We need the left wall of a floor-standing electrical case, 597 wide and 455 deep between the inner faces of its front and rear panels. Heights are from the floor, y from mid-depth (rear positive), and "in" means from this wall's outer face.

- It runs from 70 up to a lid whose top is at 819 and 1.5 thick.
- The front and rear panels pull straight off. Their vent lips end 28.5 in (front) and 78 in (rear); close the corners up to there.
- 1/4-20 screws: front panel 16.5 in, at 165, 333, 501 and 669; rear panel 48.5 in, at 84, 368 and 652; floor pan at y = ±128, height 84; lid at y = ±152, height 795.
- The lid's skirt hangs 1.75 outside this wall and must not be pulled in by its screws.
- Conduit holes: 104 at (157, 312) and 63 at (180, 118), open; 35 at (157, 239), opened on site if wanted.
- M6 earth lug at (178, 416).

Indoors, 3,000 a year.

One sheet of DC01 steel, 1.5 thick, makes the wall and both corner flanges: punched, formed, bent and powder coated.

- The flanges are 27 wide at the front and 76.5 at the rear. Each stops 1.5 short of its panel's lip, so the panels come straight off and little gap is left.
- At each lid screw a dimple 1.5 high fills the space to the skirt, all but 0.25, so tightening does not bow the skirt.
- The flanges' tops are cut 2 lower than the wall, to clear the lid's bends.
- The 104 and 63 holes are punched right out. The 35 one is a knockout, set in by 0.8 so that 0.7 of metal still holds it. If that metal ran all round, its 77 mm² at some 250 MPa would take 19 kN to shear, too much for a hammer on a thin wall. So the knockout is cut right through but for two tabs 3 wide, which give at about 1 kN. It lies 3.5 below the large hole's edge. That is too near: the large hole's blank or locknut is up to 130 across and a trade size 1 locknut about 45, so they need 87.5 between centres and have 73. The brief fixes both places, so no cure lies within it, and the lead engineer must choose before the wall is made. Either the knockout goes down by 20, to height 219, where it has 93 between centres, or it stays at 239 and is of no use once the large hole is fitted or closed.
- Holes for the 1/4-20 screws and their weld nuts are 8.
- The earth lug's hole is 6.6. With the wall coated all over, the lug would sit on paint and not earth it. So a spot 50 across round this hole is masked on the inner face before coating. Its bare steel could rust, so it gets joint compound when the lug is fitted.
- There is also an opening near the top with a tongue leaning inward, and a spare 8 mm hole.

The model, in OpenSCAD, with the knockout at the brief's 239:

```openscad
// Left side, turned half round: its outer face on x = 0, the case toward -x and the rear toward -y. Heights are from the floor.

$fn = 192;

eps = 0.01;
both = [-1, 1];
height = 819;
case_w = 597;
case_d = 455;
case_bottom = 70;
sheet = 1.5;
sheet_r = 1.5;
sheet_bend = sheet + sheet_r;
relief = 2;
corner_r = 3.5;
screw_hole = 8;
base_screw_z = 84;
base_screw_y = 128;
lid_screw_y = 152;
lid_screw_z = 795;
dimple_d = 16;
dimple_h = 1.5;  // spaces the lid's skirt off the side
// Covers: opening, screw_x, screw_z, screw_step, screw_rows
front_cover = [543, 282, 165, 168, 4];
rear_cover = [444, 250, base_screw_z, 284, 3];
hook_w = 36;
hook_l = 28;
hook_z = 745;
hook_angle = 45;
large_hole = 104;  // conduit of trade size 3 1/2
large_y = 157;
large_z = 312;
small_hole = 63;  // conduit of trade size 2; a locknut of 81 turns clear of the pan
small_y = 180;
small_z = 118;
knockout_h = 0.8;
slit_w = 0.1;  // the punch's clearance round a knockout
tab_w = 3;  // two tabs hold a knockout
left_knockouts = [[35, large_y, 239]];  // trade size 1; clear of the large hole, but not of its blank or locknut
side_earth_y = 178;  // a spot 50 across round this hole is masked from the paint on the inner face
side_earth_z = 416;
spare_hole = 8;
spare_y = 188;
spare_z = 497;
m6_hole = 6.6;

top = height - sheet;
near = (case_w - rear_cover[0]) / 2;
far = (case_w - front_cover[0]) / 2;
m = sheet / 2;

// A rectangle with its right side at x = -inset and its corners rounded to r
module rounded(inset, r) {
    offset(r = r)
        translate([-case_w, -case_d / 2 + inset + r])
            square([case_w - inset - r, case_d - 2 * (inset + r)]);
}

// The sheet with its two flanges, seen from above
module section() {
    intersection() {
        difference() {
            rounded(0, corner_r + sheet);
            rounded(sheet, corner_r);
        }
        union() {
            translate([-near, -case_d / 2 - 1]) square([near + 1, case_d / 2 + 1]);
            translate([-far, -1]) square([far + 1, case_d / 2 + 2]);
        }
    }
}

module flange_screws(s, cover) {
    for (k = [0 : cover[4] - 1])
        translate([cover[1] - case_w / 2, s * (case_d / 2 - m), cover[2] + k * cover[3]])
            rotate([90, 0, 0])
                cylinder(d = screw_hole, h = sheet + 2 * eps, center = true);
}

module dimples(level) {
    for (s = both)
        translate([level - eps, s * lid_screw_y, lid_screw_z])
            rotate([0, 90, 0])
                cylinder(r1 = dimple_d / 2 + dimple_h + eps, r2 = dimple_d / 2, h = dimple_h + eps);
}

module hook_hole() {
    difference() {
        translate([0, hook_z + hook_l - hook_w / 2]) {
            circle(d = hook_w);
            translate([-hook_w / 2, -hook_w / 2]) square([hook_w, hook_w / 2]);
        }
        translate([-hook_w, hook_z - relief - hook_w]) square([2 * hook_w, hook_w]);
    }
}

// The holes through the sheet, in y and z
module side_holes() {
    for (s = both) {
        translate([s * lid_screw_y, lid_screw_z]) circle(d = screw_hole);
        translate([s * base_screw_y, base_screw_z]) circle(d = screw_hole);
    }
    hook_hole();
    for (h = [[large_hole, large_y, large_z], [small_hole, small_y, small_z],
              [m6_hole, side_earth_y, side_earth_z], [spare_hole, spare_y, spare_z]])
        translate([-h[1], h[2]]) circle(d = h[0]);
}

// The cut round a knockout, through the metal under its recess but for the two tabs
module slit(d) {
    deep = sheet - knockout_h;
    difference() {
        translate([0, 0, -deep - eps])
            cylinder(d = d, h = deep + 2 * eps);
        translate([0, 0, -deep - 2 * eps])
            cylinder(d = d - 2 * slit_w, h = deep + 4 * eps);
        cube([tab_w, 2 * d, 2 * sheet], center = true);
    }
}

// The tongue of the hook hole leans inward
module tongue() {
    straight = hook_l - hook_w / 2;
    bend_x = -sheet_bend;
    bend_z = hook_z - (sheet_r + m) * tan(hook_angle / 2);
    end = [-m - straight * sin(hook_angle), hook_z + straight * cos(hook_angle)];
    across = m * [cos(hook_angle), sin(hook_angle)];

    rotate([90, 0, 0])
        linear_extrude(hook_w - 2 * relief, center = true)
            polygon([
                [0, hook_z - relief - eps],
                for (a = [0 : 3 : hook_angle])
                    [bend_x + sheet_bend * cos(a), bend_z + sheet_bend * sin(a)],
                end + across,
                end - across,
                for (a = [hook_angle : -3 : 0])
                    [bend_x + sheet_r * cos(a), bend_z + sheet_r * sin(a)],
                [-sheet, hook_z - relief - eps]
            ]);

    // Its round tip
    translate([-m, 0, hook_z])
        rotate([0, -hook_angle, 0])
            rotate([90, 0, 90])
                linear_extrude(sheet, center = true)
                    translate([0, straight])
                        intersection() {
                            circle(r = hook_w / 2 - relief);
                            translate([-hook_w / 2, -eps]) square(hook_w);
                        }
}

difference() {
    union() {
        translate([0, 0, case_bottom])
            linear_extrude(top - case_bottom) section();
        dimples(0);
    }

    // The flanges' tops clear the lid's bends
    for (s = both)
        translate([0, s * case_d / 2, top])
            cube([case_w, 2 * (corner_r + sheet + relief), 2 * relief], center = true);

    flange_screws(-1, rear_cover);
    flange_screws(1, front_cover);
    dimples(-sheet);

    rotate([90, 0, 90])
        linear_extrude(2 * sheet_bend, center = true) side_holes();

    for (k = left_knockouts)
        translate([-knockout_h, -k[1], k[2]])
            rotate([0, 90, 0]) {
                cylinder(d = k[0], h = knockout_h + eps);
                slit(k[0]);
            }
}

tongue();

for (k = left_knockouts)
    translate([-sheet - knockout_h, -k[1], k[2]])
        rotate([0, 90, 0])
            cylinder(d = k[0] - 2 * slit_w, h = knockout_h + eps);
```
